Between a coffee grinder's chamber and its spout we need a soft piece that seals the joint against dust and also slows the grounds, about 5 g/s, and breaks up their clumps. From the centre of the chamber's window, 22 wide and 21 high, two round spigots stand at 26 mm left and right, 7 across and 1.25 high; the spout's steel flange, 64 × 63 with a 23 × 22 opening, is screwed down onto them, and the chamber's sealing face is about 4.5 mm wide round the window. The piece goes in through a 68 mm wide opening in the body, touches food, meets coffee oil and hot washing water, and is wanted 10,000 times a year.

One flat sheet can be both gasket and clump breaker. Food-grade silicone stays soft in hot water, and a steel-rule die cuts the whole outline in one stroke, which keeps the piece cheap to replace.

The sheet is 1.5 mm thick. The flange stops on the 1.25 mm spigots, so the rubber is always squeezed by 0.25 mm, or 17%, however hard the screws are tightened. Two 7.2 mm holes locate it on those spigots, and at 66 × 31 mm it passes the opening in the body.

Three fingers hang from the window's upper edge, each 3.2 mm wide and 17.9 long, with gaps of 3.1 mm beside and below them. They cover about 37% of the window, so clumps strike them while loose grounds pass between, and they bend forward when the flow builds up.

The part in FreeCAD (millimetres):

```python
"""Outlet flap. A gasket whose three soft fingers hang in the window and break the clumps."""

import FreeCAD as App
import Part
from FreeCAD import Vector

OUTLET_W = 22
OUTLET_H = 21
OUTLET_SCREW_X = 26
OUTLET_SPIGOT = 7
FLAP_T = 1.5
FLAP, FLAP_HOLE, FINGER_W, FINGER_GAP = (66, OUTLET_H + 10), OUTLET_SPIGOT + 0.2, 3.2, 3.1

fingers = [
    Part.makeBox(
        FINGER_W,
        OUTLET_H - FINGER_GAP,
        FLAP_T,
        Vector(i * (FINGER_W + FINGER_GAP) - FINGER_W / 2, FINGER_GAP - OUTLET_H / 2, 0),
    )
    for i in (-1, 0, 1)
]

plate = Part.makeBox(FLAP[0], FLAP[1], FLAP_T, Vector(-FLAP[0] / 2, -FLAP[1] / 2, 0))
corners = [e for e in plate.Edges if abs(e.tangentAt(e.FirstParameter).z) > 0.99]
plate = plate.makeFillet(4, corners)

window = Part.makeBox(OUTLET_W, OUTLET_H, FLAP_T, Vector(-OUTLET_W / 2, -OUTLET_H / 2, 0))
holes = [
    Part.makeCylinder(FLAP_HOLE / 2, FLAP_T, Vector(x, 0, 0))
    for x in (-OUTLET_SCREW_X, OUTLET_SCREW_X)
]

result = plate.cut([window] + holes).multiFuse(fingers).removeSplitter()
Part.show(result)
```
